This is the end of the cloth along the back of the thumb of an air-driven hand glove, 30,000 a year; it carries the last air fittings and closes the end of a sewn pocket, whose floor lies 25 mm under the cloth's outer face at the datum and rises 2° toward the tip. From the datum, the middle of the last clip, the cloth runs on toward the hand without a seam, and the clip stands on a rigid foot 18 mm wide, which reaches 3.5 mm ahead. A second rigid foot, as wide, sits 21.5 mm ahead, with its sole from 13.5 to 27.5 mm. The thumb rests with 36° of bend between the two feet, is up to 21 mm wide, and must feel nothing hard and no seam across this stretch of its back.

The cloth has to bend between two rigid feet and then come down over the thumb's end. Stretch neoprene, 2 mm thick with a jersey face, is soft against the skin and is die-cut flat.

The width is 27 mm: 23 mm clear between 2 mm pocket walls, and 4.5 mm free on each side of the 18 mm foot for an edge seam. The 36° bend takes 5 mm of cloth, from 8.25 to 13.25 mm, so it ends just before the sole.

Past the sole the tip turns down by another 45°, round a 4 mm inside radius, and runs to the pocket's floor. That makes the tongue about 42 mm long from the datum. It closes the pocket without a separate end panel, and so without a seam over the nail. The two end corners have a 10.5 mm radius, which leaves 6 mm straight between them to match a pocket with rounded lower edges.

CAD program (build123d, mm):

```python
"""Thumb tongue, drawn bent as the thumb rests. The datum, the last clip's middle, is at y = 21.5 on the outer face, z = 0; +Y runs toward the tip."""

import functools
import math
from typing import NamedTuple
from build123d import *

CLOTH = 2
FOLD_ZONE = 5  # the length of cloth that is drawn bent between two clips
TONGUE, THUMB_TONGUE, THUMB_NECK = 24, 27, 18
TIP_ROLL, TIP_SLOPE, TIP_RADIUS = 9, 83, 4  # so far past the tip cap's middle the tongue turns down to its pocket's floor, at that angle
POCKET_DEPTH, THUMB_POCKET_DEPTH = 24, 25  # at the last clip: 20 and 21 clear there, 13 and 14 under the tip cap
POCKET_MOUTH, THUMB_POCKET_MOUTH, LITTLE_POCKET_MOUTH = -30, -20, -26  # from the last clip: the pockets are 57, 47 and 53 deep
POCKET_FLOOR, POCKET_RISE = 6, 2  # the flat of a pocket's floor, and the degrees by which it rises toward the tip
PITCH = 21.5  # clip to clip, as blown and along the slack cloth
AXIS_H = 12  # the bellows' axis over the cloth
LAND = 11.5
LAND_W = 7.4
FOLDS = 4
ONE_FOLD = 12  # a shared group is bent in its first fold only
BASE, THUMB_BASE, BOWED, CURLED, SHORT_END = (0, 0, 0, ONE_FOLD), (0, 0, 0), (0, 26, ONE_FOLD), (0, 36), (0, 0, 36)
RING = 16.2
CLIP_W = 7
WAIST = 14
FOOT_W, FOOT_H = 18, 4.3  # 4.5 of the thumb's tongue stay free on each side, and 3 of a finger's, for the pocket's overedge seam
HORN_HEAD = 5.4
HORN_Z = 6.2
CATCH = 0.6
SLACK = 0.1
SNAP_ROOM = 0.3  # under the toes and under the collar, so that the hooks can pass the horns; the soft land lifts them back
DRAFT = 1


class Crease(NamedTuple):
    """A fold of a flat pattern through (x, y); what lies toward heading (0 is +Y) turns down, or up by a negative angle."""
    x: float
    y: float
    heading: float
    angle: float
    radius: float

    @property
    def frame(self):
        return Pos(self.x, self.y) * Rot(0, 0, self.heading)

    @property
    def width(self):
        return math.radians(abs(self.angle)) * (self.radius + CLOTH / 2)

    def move(self, share=1):
        """Takes the flat cloth at that share of the fold's width to its folded place."""
        depth = self.radius + CLOTH if self.angle > 0 else -self.radius
        roll = Pos(0, -self.width / 2, -depth) * Rot(-self.angle * share, 0, 0) * Pos(0, self.width * (0.5 - share), depth)
        return self.frame * roll * self.frame.inverse()

    def at(self, y):
        """The point of a lengthwise crease at y."""
        return (self.x + (y - self.y) / math.tan(math.radians(self.heading)), y)


def facet(creases):
    """Where the flat cloth beyond these creases lies."""
    return functools.reduce(lambda place, crease: place * crease.move(), creases, Location())


ULNAR = [Crease(-35.5, 0, 93, 90, 2), Crease(-44.2, 0, 93, -90, 2), Crease(-78.5, 0, 110, 120, 4), Crease(-105.7, 0, 110, 60, 12)]
RADIAL = [Crease(43.5, 0, -110, 80, 2.5), Crease(52.4, 0, -110, -33, 3), Crease(81.4, 0, -110, 133, 5)]


class Digit(NamedTuple):
    """A row of clips on the flat pattern: the folds that lead to it, its base cuff, the stretches of its bellows, and its last clip on the hand."""
    creases: list
    x: float
    y: float
    heading: float
    stretches: list
    root: int = 2

    @property
    def bends(self):
        return sum((stretch[1:] for stretch in self.stretches[1:]), self.stretches[0])

    @property
    def joints(self):
        """The clip behind each joint."""
        return [self.root + 2 * n for n in range(len(self.stretches))]

    def flat(self, clip=0):
        return Pos(self.x, self.y) * Rot(0, 0, self.heading) * Pos(0, clip * PITCH)

    def point(self, clip, across, along=0):
        return tuple((self.flat(clip) * Pos(across, along)).position)[:2]

    def span(self, group):
        """The length of that group's bent folds."""
        return (PITCH - LAND_W) / (FOLDS if self.bends[group] == ONE_FOLD else 1)

    def folds(self, first, last):
        return [cross_fold(*self.point(k, 0, (LAND_W + self.span(k)) / 2), self.heading, self.bends[k]) for k in range(first, last) if self.bends[k]]

    def cloth(self, clip):
        """Where the flat pattern lies at that clip."""
        return facet(self.creases + self.folds(0, clip))

    def station(self, clip):
        return self.cloth(clip) * self.flat(clip)


def cross_fold(x, y, heading, angle):
    return Crease(x, y, heading, angle, FOLD_ZONE / math.radians(angle) - CLOTH / 2)


LONG = [BASE, BOWED, CURLED]
DIGITS = {
    "Little": Digit(ULNAR[:2], -54.5, -22, 3.5, [BASE, SHORT_END]),
    "Ring": Digit([], -23, -9, 3, LONG),
    "Middle": Digit([], 0, 0, 0, LONG),
    "Index": Digit([], 24, -13, -2.5, LONG),
    "Thumb": Digit(RADIAL[:2], 43.5, -55.5, -22.5, [THUMB_BASE, BOWED, CURLED], root=1),
}
LITTLE, RING_FINGER, MIDDLE, INDEX, THUMB = DIGITS.values()
LINK = Digit([], 0, 0, 0, [BOWED[1:]])  # the two fold groups of a digit's middle link, on their own


class Tip(NamedTuple):
    """A digit's last two fold groups, on their own, and the pocket under them."""
    width: float
    depth: float
    mouth: float
    bends: tuple = (BOWED[-1], CURLED[-1])

    @property
    def row(self):
        return Digit([], 0, 0, 0, [self.bends])

    @property
    def roll(self):
        return Crease(0, 2 * PITCH + TIP_ROLL, 0, TIP_SLOPE - self.bends[1] - POCKET_RISE, TIP_RADIUS)

    @property
    def floor(self):
        """The middle of the pocket's floor, outside, under the last clip."""
        return self.row.station(1) * Pos(0, 0, -self.depth) * Rot(POCKET_RISE, 0, 0)


FINGER_TIP, THUMB_TIP = Tip(TONGUE, POCKET_DEPTH, POCKET_MOUTH), Tip(THUMB_TONGUE, THUMB_POCKET_DEPTH, THUMB_POCKET_MOUTH)
LITTLE_TIP = Tip(TONGUE, POCKET_DEPTH, LITTLE_POCKET_MOUTH, SHORT_END[1:])
BACK_SEAM = [(-34, 27.5), (12, 26.5), (39, 23)]  # the zigzag seam between black and orange
WEBS, WEB_R = {"Ring": (-13.5, 66), "Index": (13.5, 67)}, 1.5  # where each finger parts from the middle one
THUMB_ROOT = [THUMB.point(1, side * THUMB_NECK / 2) for side in (1, -1)]
THUMB_SEAM = [THUMB.point(3, side * THUMB_TONGUE / 2) for side in (1, -1)]
LITTLE_SEAM = [LITTLE.point(2, across) for across in (FOOT_W / 2, -TONGUE / 2)]
WRIST_EDGE = [(-86, -106, 4), (-52, -82, 40), (10, -84, 40), (52, -99, 40), (84, -121, 4)]
RADIAL_EDGE = [(118, -78, 6), (84, -47, 60), THUMB_ROOT[0]]
WEB_EDGE = [THUMB_ROOT[1], (41, -22, 6), (47, 12, 12), BACK_SEAM[-1]]
ULNAR_EDGE = [LITTLE_SEAM[1], (-72, 0, 25), (-100, -32, 60), (-118, -64, 6)]
WRAP = [*WRIST_EDGE, *RADIAL_EDGE, *WEB_EDGE, *BACK_SEAM[-2::-1], LITTLE.point(2, TONGUE / 2), *ULNAR_EDGE]
TAB_L, TAB_W = 54, 36
TAB_PATCH = (24, 18)
STRAP_PATCH = (12, 60)
PATCH_R = 3
STRAP_FOLDS = [Crease(0, 68, -10, 130, 4), Crease(0, 120.6, -10, 50, 6)]
STRAP_OUTLINE = [(-14, -13, 10), (8, -13, 10), (14, 56, 30), (6, 80, 30), (9, 134, 60), (-1, 206, 11), (-24, 201, 11), (-6, 132, 60), (-3, 80, 20), (-8, 58, 20),
                 (-6, 18, 12), (-14, 4, 12)]
GUARD_OUTLINE = [(2, 55, 1), (8, 59, 3), (13, 56, 1), (12, 66), (6, 84), (10, 136), (7, 152, 2), (-13, 149, 2), (-7, 134), (-3, 84), (-7, 68), (-3, 62)]


def outer_layer(creases):
    """The folds of a second layer of cloth that lies on these."""
    shift, folds = Vector(), []
    for crease in creases:
        outer = crease._replace(radius=crease.radius + CLOTH)
        gain = Vector(0, outer.width - crease.width).rotate(Axis.Z, crease.heading)
        folds.append(outer._replace(x=crease.x + shift.X + gain.X / 2, y=crease.y + shift.Y + gain.Y / 2))
        shift += gain
    return folds


def strip_side(digit, side, web=None):
    """One edge of a knuckle strip, toward the fingertip: along its neighbour to the web, then free."""
    edge = side * TONGUE / 2
    end = digit.point(digit.joints[1], edge)
    if web is None:
        return [digit.point(digit.root, edge), end]
    across = (web[0] - digit.point(digit.root, 0)[0]) / math.cos(math.radians(digit.heading))
    return [digit.point(digit.root, across), web, (*digit.point(0, edge, web[1] + WEB_R - digit.y), WEB_R), end]


def thumb_side(side):
    """One edge of the thumb's black strip, which widens from the wrap to the zigzag seam."""
    return [THUMB_ROOT[side < 0], (*THUMB.point(2, side * THUMB_NECK / 2), 20), THUMB_SEAM[side < 0]]


class Pattern(NamedTuple):
    """A piece of cloth as it is cut: its outline, chains of folds, a point that stays flat, and its overstitched edges."""
    outline: list
    chains: list = []
    base: tuple = (0, 0)
    hems: list = []


def knuckle_strip(digit, left, right):
    return Pattern(right + left[::-1], [digit.folds(digit.root, digit.joints[1])], digit.point(digit.root, 0, 1), [right[-3:], left[::-1][:3]])


def finger_strip(digit, left_web=None, right_web=None):
    return knuckle_strip(digit, strip_side(digit, -1, left_web), strip_side(digit, 1, right_web))


def link_strip(width):
    left, right = ([LINK.point(k, side * width / 2) for k in (0, 2)] for side in (-1, 1))
    return Pattern(right + left[::-1], [LINK.folds(0, 2)], (0, 1), [right, left[::-1]])


def roof(tip):
    """The underside of the cloth over a pocket, from the mouth to below the floor: points over the floor, and their y on the tongue."""
    place, marks = Location(), [(Location(), -PITCH / 2)]
    for crease in (*tip.row.folds(0, 2), tip.roll):
        marks += [(place * crease.move(share), crease.y + crease.width * (share - 0.5)) for share in (0, 0.5, 1)]
        place *= crease.move()
    return [((tip.floor.inverse() * place * Pos(0, y, -CLOTH)).position, y) for place, y in (*marks, (place, 4 * PITCH))]


def roof_at(tip, height):
    """Where the tongue's rolled tip comes down to that height: the y over the floor, and on the tongue."""
    (a, start), (b, end) = next(pair for pair in zip(roof(tip), roof(tip)[1:]) if pair[1][0].Z < height)
    share = (a.Z - height) / (a.Z - b.Z)
    return a.Y + (b.Y - a.Y) * share, start + (end - start) * share


def tongue(tip, clip=1):
    """The last of a digit's cloth, from the clip behind its last joint."""
    start, end, edge, corner = clip * PITCH, round(roof_at(tip, 0)[1], 1), tip.width / 2, (tip.width - POCKET_FLOOR) / 2
    outline = [(edge, start), (edge, end, corner), (-edge, end, corner), (-edge, start)]
    return Pattern(outline, [[*tip.row.folds(clip, 2), tip.roll]], (0, start + 1), [outline])


def pocket(tip):
    """A sleeve under the last two bones, finger-high to its end; its rim follows the tongue, whose rolled tip closes it."""
    radius = (tip.width - POCKET_FLOOR) / 2 - CLOTH
    fold = Crease(0, 0, -90, 90, radius)
    under = [p for p, _ in roof(tip)]
    a, b = next(pair for pair in zip(under, under[1:]) if pair[1].Y > tip.mouth)
    tops = [a + (b - a) * ((tip.mouth - a.Y) / (b.Y - a.Y))] + [p for p in under if p.Y > tip.mouth + 1 and p.Z > radius + CLOTH + 0.5]
    rim = [(POCKET_FLOOR / 2 + fold.width + p.Z - radius - CLOTH, p.Y) for p in tops]
    for share in (1, 0.8, 0.6, 0.4, 0.2, 0):
        height = radius + CLOTH - (radius + CLOTH) * math.cos(share * math.pi / 2)
        rim.append((POCKET_FLOOR / 2 + share * fold.width, roof_at(tip, height + CLOTH / 2 * math.cos(share * math.pi / 2))[0]))
    middle = (POCKET_FLOOR + fold.width) / 2
    return Pattern(rim + [(-x, y) for x, y in rim[::-1]], [[fold._replace(x=middle)], [fold._replace(x=-middle, heading=90)]])


def patch(width, length):
    return Pattern([(sx * width / 2, sy * length / 2, PATCH_R) for sx, sy in ((-1, -1), (1, -1), (1, 1), (-1, 1))])


PATTERNS = {
    "Wrap": Pattern(WRAP, [ULNAR, RADIAL], (0, -30)),
    "Back panel": Pattern([*BACK_SEAM, *[strip_side(digit, side, web)[0] for digit, side, web in (
        (INDEX, 1, None), (INDEX, -1, WEBS["Index"]), (MIDDLE, 1, WEBS["Index"]), (MIDDLE, -1, WEBS["Ring"]), (RING_FINGER, 1, WEBS["Ring"]), (RING_FINGER, -1, None))]], [], (0, 35)),
    "Little strip": finger_strip(LITTLE),
    "Ring strip": finger_strip(RING_FINGER, None, WEBS["Ring"]),
    "Middle strip": finger_strip(MIDDLE, WEBS["Ring"], WEBS["Index"]),
    "Index strip": finger_strip(INDEX, WEBS["Index"]),
    "Thumb strip": knuckle_strip(THUMB, thumb_side(-1), thumb_side(1)),
    "Link strip": link_strip(TONGUE),
    "Thumb link": link_strip(THUMB_TONGUE),
    "Finger tongue": tongue(FINGER_TIP),
    "Little tongue": tongue(LITTLE_TIP, 0),
    "Thumb tongue": tongue(THUMB_TIP),
    "Finger pocket": pocket(FINGER_TIP),
    "Little pocket": pocket(LITTLE_TIP),
    "Thumb pocket": pocket(THUMB_TIP),
    "Wrist tab": Pattern([(-TAB_W / 2, -TAB_W / 2, TAB_W / 2 - 0.5), (TAB_W / 2, -TAB_W / 2, TAB_W / 2 - 0.5), (TAB_W / 2, TAB_L - TAB_W / 2, 2), (-TAB_W / 2, TAB_L - TAB_W / 2, 2)]),
    "Strap": Pattern(STRAP_OUTLINE, [STRAP_FOLDS]),
    "Strap guard": Pattern(GUARD_OUTLINE, [outer_layer(STRAP_FOLDS)], (2, 59)),
    "Tab hooks": patch(*TAB_PATCH),
    "Strap hooks": patch(*STRAP_PATCH),
}


def cut_flat(pattern):
    """The pattern as the die cuts it."""
    with BuildSketch() as flat:
        Polygon(*[corner[:2] for corner in pattern.outline], align=None)
        for x, y, radius in (corner for corner in pattern.outline if len(corner) > 2):
            fillet(flat.vertices().sort_by_distance((x, y, 0))[0], radius)
    return flat.sketch


def band(crease, start, end):
    """All of the flat between two distances from a crease."""
    return crease.frame * Pos(0, (start + end) / 2) * Face.make_rect(600, end - start)


def rolled(flat, crease):
    """The cloth within a fold: lofts through its cross sections, from one corner of the outline to the next."""
    zone = crease.frame.inverse() * (flat & band(crease, -crease.width / 2, crease.width / 2)).face()
    rim = [[edge @ (k / 60) for k in range(61)] for edge in zone.edges()]
    stops = sorted(vertex.Y for vertex in zone.vertices())
    stops = [stops[0]] + [b for a, b in zip(stops, stops[1:]) if b - a > 0.02]
    stops[-1] = crease.width / 2
    lofts = []
    for start, end in zip(stops, stops[1:]):
        count, sections = 2 + math.ceil((end - start) / crease.width * abs(crease.angle) / 12), []
        for k in range(count + 1):
            y = start + (end - start) * k / count
            probe = min(max(y, start + 1e-6), end - 1e-6)
            xs = [a.X + (b.X - a.X) * (probe - a.Y) / (b.Y - a.Y) for edge in rim for a, b in zip(edge, edge[1:]) if (a.Y < probe) != (b.Y < probe)]
            corners = [(min(xs), y, 0), (max(xs), y, 0), (max(xs), y, -CLOTH), (min(xs), y, -CLOTH)]
            sections.append(crease.move(y / crease.width + 0.5) * crease.frame * Wire.make_polygon(corners))
        lofts.append(Solid.make_loft(sections))
    return lofts


def folded(pattern, thickness=CLOTH):
    """The flats and folds of a pattern, each in its place."""
    base, solids = cut_flat(pattern), []
    for chain in filter(None, pattern.chains):
        rest, place = base, Location()
        base = base & band(chain[0], -300, -chain[0].width / 2)
        for k, crease in enumerate(chain):
            if k:
                solids.append(place * Solid.extrude((rest & band(crease, -300, -crease.width / 2)).face(), (0, 0, -thickness)))
            solids += [place * loft for loft in rolled(rest, crease)]
            rest, place = rest & band(crease, crease.width / 2, 300), place * crease.move()
        solids.append(place * Solid.extrude(rest.face(), (0, 0, -thickness)))
    return Solid.extrude(base.face(), (0, 0, -thickness)).fuse(*solids, tol=1e-3) if solids else Solid.extrude(base.face(), (0, 0, -thickness))


def both_sides(half):
    return [*half, *[(-x, z) for x, z in half[::-1]]]


def arch(diameter):
    """A clip's section: a ring over the land, on two legs whose hooks catch under the horns."""
    hook, leg, toe = HORN_HEAD - CATCH, HORN_HEAD + SLACK, FOOT_H + SNAP_ROOM
    with BuildSketch(Plane.XZ) as sketch:
        with Locations((0, AXIS_H)):
            Circle(diameter / 2)
            Rectangle(WAIST, AXIS_H - toe, align=(Align.CENTER, Align.MAX))
            Circle(LAND / 2, mode=Mode.SUBTRACT)
        Polygon(*both_sides([(leg + 0.1, 0), (leg + 0.1, toe), (hook, HORN_Z - 0.5), (hook, HORN_Z), (leg, HORN_Z), (leg, AXIS_H)]), align=None, mode=Mode.SUBTRACT)
    return sketch.sketch


def make_clip():
    """Snaps over the land and onto its keeper. A leg is levered out to take the bellows off, for washing or for a new one."""
    with BuildPart() as clip:
        extrude(arch(RING), amount=CLIP_W / 2, both=True, taper=DRAFT)
    return clip.part


last = {name: len(digit.bends) for name, digit in DIGITS.items()}
clip = make_clip()
name = "Thumb tongue"
thickness = CLOTH

shape = folded(PATTERNS[name], thickness)
with BuildPart() as piece:
    add(shape)

result = piece.part
```
